A 0.3 kg servo that works the carburettor of an aircraft engine has to be carried on the crankcase itself, so that both shake together. Put the datum on the top face of the crankcase's front flange, at its middle, with x to the left, y aft and z up. The flange is 22 mm thick along y and has M6 threads, 14 mm deep, at x = 5 and 42. The servo's shaft lies along x at y = -11, z = 50; its mounting face is at x = 51 and its arm begins at x = 62. The face has four M4 threads, 14 mm ahead of the shaft and 36 behind, 8 above and below, and a boss that needs an 18 mm hole. The engine turns at up to 108 revolutions a second; peak torque is 12 N·m. Twelve a year.

Vibration sets the size here, not strength: the bracket with its servo must not resonate anywhere near 108 Hz. A short, thick angle is the stiffest simple answer, so I saw a 64 mm slice from 63.5 × 63.5 × 7.94 mm angle in 6061-T6. It has no bend and no weld, and at 12 a year it needs only a saw and a drill jig. I estimate its first mode near 330 Hz, to be confirmed by a tap test.

The upright leg fills 7.94 of the 11 mm between the servo's face and its arm, which leaves 3 mm to the arm. The heads of the servo's four screws stand in that gap, so they must be M4 button heads: at 2.2 mm high they clear the arm by 0.9 mm, where a cap head, 4 mm high, would jam the throttle. It has an 18 mm hole for the shaft's boss and four 4.5 mm holes; the nearest leaves just over 3 mm of metal to the leg's top edge.

The foot has two 6.6 mm holes, 37 mm apart, which fall in the middle of the flange's thickness.

The model, in CadQuery:

```python
"""Throttle bracket. Short and thick, so that the servo's first mode lies far above the engine's speed.

It is drawn from its outer corner, with x to the right, y up and z aft; from the datum on the flange that corner lies at x = 58.94, y = -32, z = 0.
The stations below are the aircraft's: x to the left from its middle, y aft from the nose, z up from the runway.
"""

import cadquery as cq

CLEAR = {3: 3.4, 4: 4.5, 5: 5.5, 6: 6.6, 8: 9, 10: 11, 12: 13}
LINK_LENGTH = 115
SERVO_REACH = 11  # from a servo's face to its arm
SERVO_SCREWS = [(v, w) for v in (-14, 36) for w in (-8, 8)]
SERVO_SHAFT = 12
THRUST_Z = 672
CRANKCASE_Y = (2360, 2560)
CASE_FLANGE = (156, 22)
CARB_Y = 2475
THROTTLE_Z = 800
THROTTLE_X = 62


def sawn_angle(leg, thick, length):
    return (
        cq.Workplane("XY")
        .polyline([(0, 0), (leg, 0), (leg, thick), (thick, thick), (thick, leg), (0, leg)])
        .close()
        .extrude(length)
    )


THROTTLE_SERVO_Y = CARB_Y - LINK_LENGTH
THROTTLE_BRACKET = (63.5, 7.94, 64)  # a slice of 2 1/2 inch angle: leg, thickness, length
BRACKET_AT = cq.Vector(THROTTLE_X - SERVO_REACH + THROTTLE_BRACKET[1], THROTTLE_SERVO_Y - 21, THRUST_Z + CASE_FLANGE[0] / 2)  # its outer corner, on the crankcase's flange
BRACKET_SCREWS = [(BRACKET_AT.x - reach, CRANKCASE_Y[0] + CASE_FLANGE[1] / 2) for reach in (17, 54)]


def throttle_bracket_holes():
    """Its foot lies along x, the leg that carries the servo along y."""
    thick, up, along = THROTTLE_BRACKET[1], THROTTLE_Z - BRACKET_AT.z, THROTTLE_SERVO_Y - BRACKET_AT.y
    foot = (
        cq.Workplane("XZ")
        .pushPoints([(BRACKET_AT.x - x, y - BRACKET_AT.y) for x, y in BRACKET_SCREWS])
        .circle(CLEAR[6] / 2)
        .extrude(-thick)
    )
    servo = (
        cq.Workplane("YZ")
        .center(up, along)
        .circle((SERVO_SHAFT + 6) / 2)
        .pushPoints([(w, v) for v, w in SERVO_SCREWS])
        .circle(CLEAR[4] / 2)
        .extrude(thick)
    )
    return foot, servo


foot_holes, servo_holes = throttle_bracket_holes()
result = sawn_angle(*THROTTLE_BRACKET).cut(foot_holes).cut(servo_holes)
```
